The side boards of an oak-look bathroom cabinet need a decorative, splash-proof skin. Two per cabinet, 6,000 a year; one design should suit left and right.

- The board is 449 mm deep, 379.5 mm high and 16 mm thick, with 1 mm rounded edges on its outer face.
- The outer face and the front, rear and lower edges are seen or splashed.
- The countertop lies directly on the board's upper edge and must sit flat there.
- The cabinet's floor butts against the inner face, as far out as the finished front edge, and its joint must close fully.
- Finished size over the skin: 450 mm deep, and level with the cabinet's underside, 380 mm below the countertop.

The finished size leaves 0.5 mm on each covered edge, which suits PVC decor foil. It is vacuum-formed over the board, whose outer face and covered edges carry the glue, and then trimmed, so face and edges are one piece with no seam between them. Outside, the board's 1 mm edges become 1.5 mm.

The foil leaves the upper edge bare and stops 0.2 mm below the countertop. Any foil standing proud there would lift the top off the board. It also ends 0.2 mm short of the inner face, because a proud rim would hold the cabinet's floor away from the board and open the glued joint. The shape is symmetrical from front to rear, so the same foil fits both sides.

The part in OpenSCAD (millimetres):

```openscad
// Side foil, lying with its outer face down: y = 0 is the cabinet's underside, y runs up to the countertop, and the board's inner face is at z = 0.

$fn = 96;

DEPTH = 450;
HEIGHT = 380;
BOARD = 16;
FOIL = 0.5;  // PVC decor foil; the length and width in SIDE include it on every edge
SIDE_R = 1;
RUNNING = 0.2;

SIDE = [DEPTH, HEIGHT + FOIL, BOARD, SIDE_R];  // the top lies on its bare upper edge

// A board's cross-section, standing on y = 0 with its two lower corners round.
module section(width, height, r) {
    step = 360 / $fn;
    polygon([
        [-width / 2, height],
        for (a = [180 : step : 270]) [-width / 2 + r + r * cos(a), r + r * sin(a)],
        for (a = [270 : step : 360]) [width / 2 - r + r * cos(a), r + r * sin(a)],
        [width / 2, height]
    ]);
}

// A board with round edges for the foil; with a skin, its outside once it is foiled.
module panel(length, width, thick, r, skin = 0) {
    inset = FOIL - skin;
    translate([0, width / 2, -thick - skin])
        intersection() {
            rotate([90, 0, 0])
                linear_extrude(2 * width, center = true)
                    section(length - 2 * inset, thick + skin, r + skin);
            rotate([90, 0, 90])
                linear_extrude(2 * length, center = true)
                    section(width - 2 * inset, thick + skin, r + skin);
        }
}

// The skin alone, which ends short of the board's inner face by the trim.
module foil(length, width, thick, r, trim) {
    difference() {
        panel(length, width, thick, r, FOIL);
        panel(length, width, thick, r);
        // waste
        translate([-length, -1.5 * width, -trim])
            cube([2 * length, 3 * width, thick]);
    }
}

module upper_end() {
    translate([-DEPTH, HEIGHT - RUNNING, -2 * BOARD])
        cube([2 * DEPTH, BOARD, 4 * BOARD]);
}

difference() {
    foil(SIDE[0], SIDE[1], SIDE[2], SIDE[3], trim = RUNNING);
    upper_end();
}
```
